Under a granite slab hangs a lift drive whose moving frame could trap a hand or a cable; this part screens it. Heights count down from the slab's underside. The drive hangs from a plate 320 x 200 mm and 45 mm thick, with two M5 threads in each 200 mm end, 60 mm either side of the middle and 22.5 mm down. The moving frame, 260 x 140 mm, reaches 300 mm down with its screw heads and rises by 80 mm. The servo's cables leave toward one long side, which must stay open. The only load is a knock. The stage runs only inside its buyer's enclosure, whose doors stay locked until all stands still. The stage needs two, or 24 a year.

Three closed sides and one open one make a plain channel, so a single 2 mm sheet with two bends does the job. I use 5052, which bends at a radius of one thickness without cracking, and paint it.

The channel goes over the plate's ends, where two M5 screws a side hold it. At 320 mm inside, exactly the plate's length, it would have nothing left for paint and bending tolerance and might jam, so it is 321 mm wide inside; the screws draw up the 0.5 mm a side. Its back stands 1 mm clear of the plate, so that only the ends locate it. The top edge starts 5 mm below the slab and never touches the stone. With a height of 295 mm the lower edge lies 300 mm down, level with the lowest screw heads of the moving frame. The open side and the bottom still let a hand in, and at the top of the stroke the frame's stop collars close on the plate. While the lift moves, it is the locked enclosure that keeps hands out; this guard alone does not. The blank is too long to tumble; its edges are broken by 0.3 mm by hand before bending.

CAD program (build123d, mm):

```python
"""Lift guard. Closed toward +y; its top edge lies 5 under z = 0."""

from collections import Counter
from build123d import *

CLEAR = {3: 3.4, 4: 4.5, 5: 5.5, 6: 6.6, 8: 9, 10: 11, 12: 13.5, 16: 17.5}  # ISO 273, medium
COUNTERBORE = {3: 6.5, 4: 8, 5: 10, 6: 11, 8: 15, 10: 18, 12: 20, 16: 26}  # DIN 974
EDGE_BREAK = 0.3
SKIN = 2
FACING = {"+X": (0, 90, 0), "-X": (0, -90, 0), "+Y": (-90, 0, 0), "-Y": (90, 0, 0), "+Z": (0, 0, 0), "-Z": (180, 0, 0)}
SINKING = (Align.CENTER, Align.CENTER, Align.MAX)


def grid(du, dv, nu=2, nv=2, u=0, v=0):
    return [(u + (i - (nu - 1) / 2) * du, v + (j - (nv - 1) / 2) * dv) for i in range(nu) for j in range(nv)]


def on(side, level, spots):
    """Places on a face that looks toward side; a spot gives the two other coordinates, in the order x, y, z."""
    k = "XYZ".index(side[1])
    return [Location((*spot[:k], level, *spot[k:]), FACING[side]) for spot in spots]


LIFT_PLATE_W = 320
LIFT_PLATE_D = 200
LIFT_PLATE_T = 45
GUARD_H, GUARD_BOLTS = 295, grid(120, 0, 2, 1, v=LIFT_PLATE_T / 2)


def sunk(places, diameter, depth):
    """Flat-bottomed holes."""
    with Locations(*places):
        Cylinder(diameter / 2, depth, align=SINKING, mode=Mode.SUBTRACT)


def screw_holes(places, d, through, sink=0):
    sunk(places, CLEAR[d], through)
    if sink:
        sunk(places, COUNTERBORE[d], sink)


def bent(corners, t):
    """The section of a sheet that is bent at right angles; it lies to the left of the line through corners."""
    points = [Vector(c) for c in corners]
    lefts = [Vector(0, 0, 1).cross((b - a).normalized()) for a, b in zip(points, points[1:])]
    others = [p + n * t for p, n in zip(points, [lefts[0], *(a + b for a, b in zip(lefts, lefts[1:])), lefts[-1]])]
    with BuildSketch() as section:
        with BuildLine():
            Polyline(*points, *others[::-1], close=True)
        make_face()
        for k in range(1, len(points) - 1):
            outside, inside = (points[k], others[k]) if lefts[k - 1].cross(lefts[k]).Z > 0 else (others[k], points[k])
            fillet(section.vertices().sort_by_distance(inside)[0], t)
            fillet(section.vertices().sort_by_distance(outside)[0], 2 * t)
    return section.sketch


def cut_edges(sheet, t):
    """The edges round the outline and the windows of a sheet t thick, on both of its sides."""
    sides = [face for face in sheet.faces() if 2 * face.area > t * sum(edge.length for edge in face.edges())]
    uses = Counter(edge for face in sides for edge in face.edges() if not edge.is_closed)
    return [edge for edge, count in uses.items() if count == 1]


dressed = True

x, y = LIFT_PLATE_W / 2 + 0.5, LIFT_PLATE_D / 2  # 0.5 a side for paint and bending tolerance; the screws draw it up
with BuildPart() as guard:
    with BuildSketch(Plane.XY.offset(-5)):
        add(bent([(-x, -y), (-x, y + 1), (x, y + 1), (x, -y)], SKIN))
    extrude(amount=-GUARD_H)
    spots = [(v, -z) for v, z in GUARD_BOLTS]
    screw_holes(on("+X", x + SKIN, spots) + on("-X", -x - SKIN, spots), 5, SKIN)
    if dressed:
        chamfer(cut_edges(guard, SKIN), EDGE_BREAK)

result = guard.part
```
